In a running robot's thigh, a drive turns a crank, and this bar passes its force on to the shank's lever to bend the knee.

- Two parallel 16 mm pins, 156.46 mm apart. Each turns in a flanged bush pressed into the bar: 18 mm outside, 12 mm long including a flange 24 mm across and 1 mm thick.
- Both ends run in slots 12.4 mm wide.
- With the leg straight, the crank's web comes to 8 mm from the line through the pins, from 20 mm below the crank pin onward.
- Force, push and pull: 8.3 kN in mid-travel and 23 kN at both ends, at peak torque.
- The knee's full travel is 137°, and it bends at every stride.
- Open to road dust. 200 a year.

The slot and the bush flange leave 11 mm for the bar, with 0.4 mm of end play. In that room 23 kN calls for steel: 42CrMo4, quenched and tempered, milled from bar and blackened. Both eyes are bored in one set-up, so the pins stay parallel.

The eyes have a 13 mm radius, which backs the whole 24 mm flange. Beside the 18 mm bore that leaves 4 mm on each side, and 23,000 / (2 × 4 × 11) = 261 MPa on average. The edge of the bore sees at least twice that, which would take 7075 aluminium past its yield. In steel it is acceptable for rare peaks; fatigue life is to be tested.

Between the eyes the bar is 13 mm wide, at 161 MPa. It reaches that width 16.5 mm from each pin, through 10 mm radii, and so passes the crank's web with 1.5 mm to spare. As a strut it is too stocky for Euler's formula, whose 120 kN would mean 840 MPa, past the steel's yield of about 750 MPa. By Johnson's formula it buckles at about 83 kN, 3.6 times the load.

CAD program (CadQuery, mm):

```python
"""Knee link."""

import math
import cadquery as cq

THIGH = 284
LEAD_IN = 0.4
KNEE_DRIVE = (12, -128)
LINK_LENGTH = math.hypot(KNEE_DRIVE[0], THIGH + KNEE_DRIVE[1])
LINK_PIN, LINK_THICK, LINK_EYE, LINK_HALF = 16, 11, 13, 6.5
NECK_RADIUS = 10

waist, neck = LINK_HALF + NECK_RADIUS, 16.5

# The straight flank that touches both the eye and the neck arc
slope = math.asin((LINK_EYE + NECK_RADIUS) / math.hypot(neck, waist)) - math.atan2(waist, neck)
eye_x, eye_y = LINK_EYE * math.sin(slope), LINK_EYE * math.cos(slope)
neck_x, neck_y = neck - NECK_RADIUS * math.sin(slope), waist - NECK_RADIUS * math.cos(slope)

link = (
    cq.Workplane("XY")
    .moveTo(eye_x, -eye_y)
    .lineTo(neck_x, -neck_y)
    .tangentArcPoint((neck, -LINK_HALF), relative=False)
    .lineTo(LINK_LENGTH - neck, -LINK_HALF)
    .tangentArcPoint((LINK_LENGTH - neck_x, -neck_y), relative=False)
    .lineTo(LINK_LENGTH - eye_x, -eye_y)
    .threePointArc((LINK_LENGTH + LINK_EYE, 0), (LINK_LENGTH - eye_x, eye_y))
    .lineTo(LINK_LENGTH - neck_x, neck_y)
    .tangentArcPoint((LINK_LENGTH - neck, LINK_HALF), relative=False)
    .lineTo(neck, LINK_HALF)
    .tangentArcPoint((neck_x, neck_y), relative=False)
    .lineTo(eye_x, eye_y)
    .threePointArc((-LINK_EYE, 0), (eye_x, -eye_y))
    .close()
    .extrude(-LINK_THICK)
)

# Seats with a lead-in
seat = LINK_PIN + 2
result = (
    link.pushPoints([(0, 0), (LINK_LENGTH, 0)])
    .cskHole(seat, seat + 2 * LEAD_IN, 90)
)
```
